- Covers the harness that climbs one side of a robot's column.
- Datum: X from the column's middle, height from the floor, depth out from the wall.
- The Ø24 harness runs at X 74 in clips that fill X 40 to 88 and stand 53 mm deep.
- It leaves the column at height 272, through a Ø56 grommet at X 67.
- Blocks with M5 threads stand at X 90 to 110. The threads face +X, 10 mm off the wall, at heights 360, 720 and 1,080.
- A drag chain hangs at X -12 to 28, up to 69 mm deep, below height 1,130.
- Above that the harness crosses to the chain under a separate hood, X -34 to 108, top at 1,243, 70 mm deep and open in front.
- At X 8 the harness drops through a closed hole in the hood's floor. A clip on the column grips it just above, at height 1,162. The chain's end is screwed under that floor.
- The turntable's top is at 230 and turns with the column.
- Knocks and oily dust. It comes off for cable work.
- 60 a year.

Its width comes from what stands inside. Clips and threaded blocks take X 40 to 110, and the drag chain starts at X 28. So the duct runs from X 36 to 112, which leaves the chain 8 mm.

It is a channel of 2 mm DC01, laser-cut and bent twice, open toward the wall. At 72 mm deep it covers the clips, and its front lands on the hood's 70 mm edge. It starts at height 242, 12 mm over the turntable, and ends level with the hood at 1,243.

The left wall stops at 1,128 so that the harness can cross. From 1,130 up, the front carries a wing out to X -34, which closes the hood's open face without another piece. The wing only lies against the hood and isn't welded to it: for cable work the duct must move out 53 mm to clear the clips, and the hood's closed hole would hold it to the clamped harness. So the hood needs its own hold on the column. I ask its designer for a 20 mm flange turned out along the wall, X -54 to -34, with two M5 screws at X -44, heights 1,150 and 1,220, and the column's designer for their two blind threads. The duct then lifts off alone.

Three 5.5 mm holes in the right wall meet the blocks. The screws go in from the side, clear of the drag chain.

The part in build123d (millimetres):

```python
"""Cable duct: x from the column's middle, y up from the floor, z out from the wall."""

import math
from collections import namedtuple
from build123d import *

PITCH = {4: 0.7, 5: 0.8, 6: 1, 8: 1.25, 10: 1.5, 12: 1.75, 16: 2, 20: 2.5}  # ISO 261, coarse
CLEARANCE = {4: 4.5, 5: 5.5, 6: 6.6, 8: 9, 10: 11, 12: 13.5, 16: 17.5}  # ISO 273, medium
SINK = {4: 8, 5: 10, 6: 11, 8: 14, 10: 17.5, 12: 20}  # counterbores for ISO 4762
SLOT_PLAY = 3  # the second dowel of a pair stands in a slot that is so much longer than wide
SHEET, BEND_R = 2, 2
DOWN = (Align.CENTER, Align.CENTER, Align.MAX)
Holes = namedtuple("Holes", "kind size depth places extra", defaults=[None])


def facing(point, way, across=None):
    return Plane(point, x_dir=across, z_dir=way).location


CLEAT = 20
DUCT_LEFT, DUCT_RIGHT, DUCT_DEPTH, DUCT_Z, DUCT_TOP, HOOD_LEFT, HOOD_Z = 36, 112, 72, 242, 1243, -34, 1130
DUCT_X = (DUCT_LEFT + DUCT_RIGHT) / 2
DUCT_SCREW_ZS = (360, 720, 1080)
DUCT_HOLES = Holes("clear", 5, SHEET, [facing((DUCT_RIGHT, z, CLEAT / 2), (1, 0, 0)) for z in DUCT_SCREW_ZS])


def holes(*patterns):
    """Cuts patterns of holes in the part that is being built. A blind thread is drilled two pitches deeper."""
    for h in patterns:
        if h.kind == "slot":
            with BuildSketch(*[Plane(p) for p in h.places]) as slot:
                SlotOverall(h.size + SLOT_PLAY, h.size)
            extrude(slot.sketch, amount=-h.depth, mode=Mode.SUBTRACT)
            continue
        with Locations(*h.places):
            if h.kind == "sunk":
                Cylinder(SINK[h.size] / 2, h.extra, align=DOWN, mode=Mode.SUBTRACT)
            if h.kind == "tap":
                pitch = h.extra or PITCH[h.size]
                Cylinder(tap_drill(h) / 2, h.depth + 2 * pitch, align=DOWN, mode=Mode.SUBTRACT)
            Cylinder((CLEARANCE[h.size] if h.kind in ("clear", "sunk") else h.size) / 2, h.depth, align=DOWN, mode=Mode.SUBTRACT)


def tap_drill(h):
    return round((h.size - (h.extra or PITCH[h.size])) * 20) / 20


def folded(corners, plane):
    """The section of sheet whose middle runs through these corners, each bent at BEND_R."""
    with BuildSketch(plane) as section:
        with BuildLine():
            FilletPolyline(*corners, radius=BEND_R + SHEET / 2)
            offset(amount=SHEET / 2, kind=Kind.INTERSECTION)
        make_face()
        for end, before in ((corners[0], corners[1]), (corners[-1], corners[-2])):  # square ends
            with Locations(Location(end, math.degrees(math.atan2(end[1] - before[1], end[0] - before[0])))):
                Rectangle(SHEET, 2 * SHEET, align=(Align.MIN, Align.CENTER), mode=Mode.SUBTRACT)
    return section.sketch


DUCT_CORNERS = [(DUCT_LEFT + SHEET / 2, 0), (DUCT_LEFT + SHEET / 2, DUCT_DEPTH - SHEET / 2), (DUCT_RIGHT - SHEET / 2, DUCT_DEPTH - SHEET / 2), (DUCT_RIGHT - SHEET / 2, 0)]
DUCT_RELIEF = 2
HOOD_DEPTH = DUCT_DEPTH - SHEET

with BuildPart() as duct:
    extrude(folded(DUCT_CORNERS, Plane.XZ.offset(-DUCT_TOP)), amount=DUCT_TOP - DUCT_Z, dir=(0, -1, 0))
    with Locations((DUCT_LEFT, HOOD_Z - DUCT_RELIEF, 0)):  # the left wall ends under the hood
        Box(SHEET + BEND_R, DUCT_TOP, DUCT_DEPTH, align=Align.MIN, mode=Mode.SUBTRACT)
    with Locations((HOOD_LEFT, HOOD_Z, HOOD_DEPTH)):  # the wing lies against the hood, unwelded, so that the duct lifts off
        Box(DUCT_X - HOOD_LEFT, DUCT_TOP - HOOD_Z, SHEET, align=Align.MIN)
    holes(DUCT_HOLES)

result = duct.part
```
